- One of two toothed discs that together drive a rubber track; this is the disc nearer the hull.
- The belt has lugs at 43.2 mm pitch, measured at cords 3 mm outside its inner face. A lug is 12 mm high, 20 mm long at its root and 10 mm at its tip.
- One turn must move the belt by ten lugs.
- The hub has a 35.8 mm spigot and a 62 mm shoulder. Six M6 screws come through it on a 49 mm circle.
- Five M5 screws come through spacers from the other disc on a 96 mm circle, midway between lugs. One of them lies on the same radius as an M6 screw.
- All screws arrive from the outboard side, and nobody can reach behind the disc.
- A bearing housing begins 19 mm inboard of the hub's shoulder.
- The two discs share 135 N m at peak, in gritty salt mud.
- Yearly need: 40.

Ten pitches make 432 mm, so the cords run at a radius of 68.75 mm. The belt's inner face lies 3 mm lower, which gives a 131.5 mm disc.

Ten round notches of 12 mm radius take the lugs. They are 13.75 mm deep, so a 12 mm lug does not bottom and lift the belt. The teeth between them are 15.5 mm wide at the narrowest, and their corners are rounded to 2 mm to spare the rubber.

The whole outline is flat, so it is laser cut from 12 mm mild steel and painted. No gear cutting is needed. Half the peak torque puts 67.5 / 0.0688 = 980 N on this disc.

Since no nut can be held behind it, the disc itself has the six M6 and five M5 threads. Its thickness gives them enough length. The 36 mm bore centres it on the hub.

The part in build123d (millimetres):

```python
"""Inner sprocket."""

import math
from build123d import *

BELT_T = 6
TEETH = 10
TRACK_PITCH = 43.2
NOTCH_R = 12
NOTCH_AT = 64
CORD = BELT_T / 2  # belt and sprocket share their pitch at the cords, this far above the belt's inner face
SPROCKET_R = TEETH * TRACK_PITCH / (2 * math.pi) - CORD
SPROCKET_T = 12
SPROCKET_BORE = 36
SPROCKET_PCD = 49
RIM_PCD = 96


def polar(r, angle):
    return r * math.cos(math.radians(angle)), r * math.sin(math.radians(angle))


def ring(pcd, count, start=0):
    """Places on a pitch circle."""
    return [polar(pcd / 2, start + 360 * k / count) for k in range(count)]


def on(z, places, side=1):
    """Frames on a face at height z, looking up (1) or down (-1)."""
    return [Pos(x, y, z) * Rot(0 if side > 0 else 180, 0, 0) for x, y in places]


def drilled(frames, d, depth):
    """Plain holes, sunk from each frame."""
    with Locations(*frames):
        Cylinder(d / 2, depth, align=HANGING, mode=Mode.SUBTRACT)


HANGING = (Align.CENTER, Align.CENTER, Align.MAX)
MIDDLE = [(0, 0)]
hub_hole = 6
rim_hole = 5

with BuildPart() as plate:
    with BuildSketch() as disc:
        Circle(SPROCKET_R)
        with PolarLocations(NOTCH_AT, TEETH):
            Circle(NOTCH_R, mode=Mode.SUBTRACT)
        fillet(disc.vertices(), 2)
    extrude(amount=SPROCKET_T)
    drilled(on(SPROCKET_T, MIDDLE), SPROCKET_BORE, SPROCKET_T)
    drilled(on(SPROCKET_T, ring(SPROCKET_PCD, 6, 30)), hub_hole, SPROCKET_T)
    drilled(on(SPROCKET_T, ring(RIM_PCD, TEETH // 2, 180 / TEETH)), rim_hole, SPROCKET_T)

result = plate.part
```
